At each end of a gantry beam, two M10 screws draw a belt clamp toward a steel end plate. The belt pulls about 11 mm to one side of the screws, so the clamp's far end tries to swing away from the belt. Design the support that stops it.

- Datum: the end plate's inner face (x 0), the beam's top (z 0) and the clamp's back face (y 0).
- The clamp covers x 25 to 175 mm, reaches z 62 mm, and slides along x when it is tensioned.
- Push on the support: about 0.4 kN at x 175 mm.
- The end plate is 15 mm mild steel, rises to z 90 mm and may be welded to.
- Each screw has an M10 lock nut on the end plate's inner face, at z -2.5 and 37.5 mm. The screws lie 10 mm in front of the clamp's back face, so the nuts' corners turn 0.8 mm from its plane.
- Free depth behind the clamp: 30 mm.
- 40 a year, painted with the beam.

The clamp needs a smooth wall behind it, along its whole length, that leaves it free to slide. A flat plate on edge does this, welded by one end to the end plate.

It is 175 mm long, so it reaches the clamp's far end, where the push acts. It is 58 mm high, which fits between the beam's top and the clamp's upper edge. With 0.4 kN at its tip, the weld end sees 70 N m. At 10 mm thick that is 72 MPa in S235, and 20 mm of the depth behind stays free.

Without the wall, the two M10 screws would share about 60 N m of bending, over 500 MPa each. The plate is laser-cut with 2 mm corners, then bevelled at one end, and has no holes.

A square end couldn't be welded soundly: the push pulls the clamp's side open, where a 5 mm fillet would stand 4 mm in the way of the upper lock nut, and a 5 mm fillet behind alone would see near 600 MPa. So the weld end has a 5 mm bevel at 45° on the clamp's side, welded and ground flush, with a 5 mm fillet behind. These two seams lie at least 7.5 mm apart, so the 70 N m pulls the front one with 9.3 kN, about 35 MPa.

At the beam's other end the same plate stands upside down, which brings its bevel to that end plate.

The model, in build123d:

```python
"""Tensioner rest, drawn lying flat.

x runs along the beam from the plate's middle, y up from its lower edge, z through its thickness.
In place, the lower edge stands 2 mm above the beam's top, the bevelled end meets the end plate,
and the face at z = PLATE_T backs the clamp. For the beam's other end, turn it half round about z.
"""

from build123d import *

PLATE_T = 10  # thickness
REST = (175, 58)
BEVEL = 5  # at 45 degrees, for a flush weld on the clamp's side


def about(width, middle=0):
    return middle - width / 2, middle + width / 2


def outline(corners, radius=0, plane=Plane.XY):
    """A sketch through the corners, rounded if a radius is given."""
    area = sum(a[0] * b[1] - a[1] * b[0] for a, b in zip(corners, [*corners[1:], corners[0]]))
    with BuildSketch(plane) as sketch:
        Polygon(*(corners if area > 0 else corners[::-1]), align=None)
        if radius:
            fillet(sketch.vertices(), radius)
    return sketch.sketch


def panel(xs, ys, radius=0, plane=Plane.XY):
    return outline([(xs[0], ys[0]), (xs[1], ys[0]), (xs[1], ys[1]), (xs[0], ys[1])], radius, plane)


with BuildPart() as rest:
    extrude(panel(about(REST[0]), (0, REST[1]), 2), PLATE_T)
    split(bisect_by=Plane((BEVEL - REST[0] / 2, 0, PLATE_T), z_dir=(-1, 0, 1)), keep=Keep.BOTTOM)

result = rest.part
```
